This part has two jobs at the lower end of an outdoor fuse. It presses a thin contact strip onto its terminal, and it carries two rubber buffers that stop the falling fuse carrier.

All positions are from the centre of the M6 bolt that passes through it.

- The contact strip carries 100 A. Its flat base is 20.3 mm wide between its bends, and reaches from 11 mm below the bolt to 13 mm above. Press on it evenly.
- The buffers sit 12.5 mm either side and 18.5 mm below. Each foot is 9 mm wide and 12.9 mm high, with a tenon 9 × 5 mm and 3 mm long.
- The fall pushes both buffers back with 290 N mean, at 21° to the plate's normal. Peaks are higher.
- Hinge cheeks, 41.9 mm apart, stand either side.
- Temperatures run from -40 to +45 °C, in rain. Make 20,000 a year.

An upside-down T covers both jobs in one flat stamping. The stem presses the contact and the bar carries the buffers.

The stem is 18 mm wide. The strip's flat base has room for 20.2 mm when dead centred, but that leaves 0.05 mm a side, while the 6.6 mm holes in plate and strip let the two shift 0.6 mm apart on the M6 bolt, so an edge could ride up a bend. At 18 mm there is 1.15 mm a side, and still 0.9 mm at the strip's lower edge, where the fillets at the stem's foot widen it. That covers the shift and the zinc. The stem reaches the base's upper edge, so the bolt's force spreads over the whole joint.

The bar is 41 mm long, which just passes between the hinge cheeks. It is 13.5 mm high to back the buffers' feet. Two 9 × 5 mm windows take their tenons, so the buffers can't slide along the plate when they are hit at an angle.

The fall bends the stem where the contact strip stops supporting it, 7.5 mm above the buffers' centres. The push square to the plate is 290 × cos 21°, or 271 N. With a modulus of 27.7 mm³ in 3.04 mm strip, that makes 271 × 7.5 / 27.7, about 73 MPa. S355 leaves nearly five times that for the peaks. Hot-dip zinc keeps off rust.

CAD program (CadQuery, mm):

```python
"""Stop plate.

The M6 bolt's centre is at y = 0, z = 3, not at the origin. Z points up.
The face on the contact strip is at x = 48.65, and X points away from the strip.
"""

import cadquery as cq

PLATE = 3.04
CORNER_R = 2
M6_HOLE = 6.6
SADDLE_X = 45
CENTRE_HOLE_Z = 3
STRAP_X = SADDLE_X + PLATE
LOWER_LEAF = 0.61
HINGE_X = STRAP_X + LOWER_LEAF
LOWER_JAW_H = 24
LOWER_JAW_R = 2.4
LOWER_JAW_Z = 4
LOWER_ROOT_Y = 13.5
STOP_W, STOP_H = 41, 13.5
BUFFER_W = 9
BUFFER_Y = 12.5
BUFFER_Z = -15.5
BUFFER_TENON = 5

# Clamps the lower contact, and has a window for the tenon of each buffer
top = LOWER_JAW_Z + LOWER_JAW_H / 2
outline = cq.Workplane("YZ", origin=(HINGE_X, 0, 0))
# The upright stays on the strip's flat base when the bolt holes let the two shift
upright = (
    outline.center(0, BUFFER_Z)
    .rect(2 * (LOWER_ROOT_Y - LOWER_JAW_R - 2.1), top - BUFFER_Z, centered=(True, False))
    .extrude(PLATE)
)
windows = (
    outline.pushPoints([(-BUFFER_Y, BUFFER_Z), (BUFFER_Y, BUFFER_Z)])
    .rect(BUFFER_W, BUFFER_TENON)
    .extrude(PLATE)
)
centre_hole = outline.moveTo(0, CENTRE_HOLE_Z).circle(M6_HOLE / 2).extrude(PLATE)
plate = (
    outline.center(0, BUFFER_Z)
    .rect(STOP_W, STOP_H)
    .extrude(PLATE)
    .union(upright)
    .edges("|X")
    .fillet(0.8 * CORNER_R)
    .cut(windows)
    .cut(centre_hole)
)

result = plate
```
